- Hides the screwdriver opening in the front of a moulded bracket on a pool's post; removable for service.
- Datum: the opening's upper edge, on the bracket's face.
- Opening: 71 mm high, measured upright, about 60 mm wide at the top and 28 mm at the bottom. The face round it is curved outward from top to bottom with a radius of 183 mm, and straight across. It leans: the opening's lower edge lies 62 mm further back than the upper one. Behind the face, the opening's upper and lower ends close in by 3° each.
- Inside, the upper end has a square lip about 17 mm behind the face, and the lower end one about 14 mm behind it.
- Its sides may lie on the face; a blade must get in at the ends.
- No load but knocks and wind.
- Outdoors, full sun, -30 to 50 °C.
- Quantity: 160,000 a year.

The opening tapers and its face is curved, so a moulded shell fits it best: ASA, with a face 2 mm thick that follows the 183 mm radius.

At the sides the face laps over the opening's edge by 1.5 to 2.2 mm. This stops the plug at the right depth and hides the joint. At the top and bottom it stays 1.5 mm short, which leaves a seam for a blade. It is 68 mm high and narrows from 64 mm to about 34 mm.

Two legs run straight back, one at each end, and their barbs point up and down to catch behind the lips. The barbs are 1.3 mm high with square backs, so a knock does not shake them out. The shorter leg bends about 1.15 mm over 15 mm as it goes in: 1.5 x 1.8 x 1.15 / 15² = 1.4 per cent strain. A blade in the seam presses the leg back to free it.

CAD program (FreeCAD, mm):

```python
"""Support plug: x lies across the bracket, y out of its front and z up.

The brief's datum, the opening's upper edge, is at y = 145.2, z = -65.9.
The support is the bracket, its shield the face round the opening, and its web the wall at the opening's inner end, which takes the screw.
"""

import math
import FreeCAD as App
import Part
from FreeCAD import Vector

REACH = 200  # of cuts that pass right through a piece
POST_T = 0.8
GROOVE = (10, 54)
SHELL, PLUG_T, DRAFT, SHUT = 2.5, 2, 0.6, 3
LEG_W, LEG_T, LEG_L, LEG_PLAY = 12, 1.6, 25, 0.15  # the plug's snap legs
BARB, BARB_L, BARB_LAND = 1.3, 5.5, 0.6  # a barb's back is square; a blade in the seam presses its leg back
SHIELD_AXIS, SHIELD_R = (-19, 15), 183
WINDOW_Z, WINDOW_H, WINDOW_HALF, WINDOW_FLARE = -103, 65, 7, 15  # at the screw's web
WEB_Y = GROOVE[1] + POST_T / 2 + SHELL
LIPS = [(1, 128), (-1, 69)]  # above and below the window: where the plug's barbs catch
PLUG_W, PLUG_LAP, PLUG_SEAM = 64, 2.2, 1.5


def tan(degrees):
    return math.tan(math.radians(degrees))


def prism(points, direction):
    return Part.Face(Part.makePolygon(points + points[:1])).extrude(direction)


def snap_leg():
    """It hangs down, with its barb toward +x, under z = 0."""
    lean = LEG_L * tan(DRAFT)
    side = prism(
        [
            Vector(x, -LEG_W, z)
            for x, z in [(-lean, LEG_L), (-LEG_T - 2 * lean, LEG_L), (-LEG_T, -BARB_L), (-BARB_LAND, -BARB_L), (BARB, -BARB_LAND), (BARB, 0), (0, 0)]
        ],
        Vector(0, 2 * LEG_W, 0),
    )
    front = prism(
        [Vector(-LEG_W, s * (LEG_W / 2 + z * tan(SHUT)), z) for s, z in ((1, -BARB_L), (1, LEG_L), (-1, LEG_L), (-1, -BARB_L))],
        Vector(2 * LEG_W, 0, 0),
    )
    return side.common(front)


def under_shield(inset):
    return Part.makeCylinder(SHIELD_R - inset, 2 * REACH, Vector(-REACH, *SHIELD_AXIS), Vector(1, 0, 0))


def window(sides, ends):
    """The screwdriver's way from the shield to the web, grown at its sides and its ends."""
    sections = []
    for depth in (0, REACH / 2):
        x = WINDOW_HALF + depth * tan(WINDOW_FLARE) + sides
        z = WINDOW_H / 2 + depth * tan(SHUT) + ends
        corners = [(-x, -z), (x, -z), (x, z), (-x, z), (-x, -z)]
        sections.append(Part.makePolygon([Vector(a, WEB_Y + depth, WINDOW_Z + b) for a, b in corners]))
    return Part.makeLoft(sections, True, True)


def support_catches():
    """Where the barbs of the support's plug lie."""
    return [
        App.Placement(
            Vector(0, y - LEG_PLAY, WINDOW_Z + s * (WINDOW_H / 2 + (y - WEB_Y) * tan(SHUT) - LEG_PLAY)),
            App.Rotation(Vector(0, 0, s), Vector(s, 0, 0), Vector(0, 1, 0), "XZY"),
        )
        for s, y in LIPS
    ]


face, seat, outline, leg = under_shield(-PLUG_T), under_shield(0), window(PLUG_LAP, -PLUG_SEAM), snap_leg()
plug = outline.cut(seat)
for catch in support_catches():
    placed = leg.copy()
    placed.Placement = catch
    plug = plug.fuse(placed)
plug = plug.common(face).common(Part.makeBox(PLUG_W, 2 * REACH, 2 * REACH, Vector(-PLUG_W / 2, -REACH, -REACH)))

result = plug.removeSplitter()
Part.show(result)
```
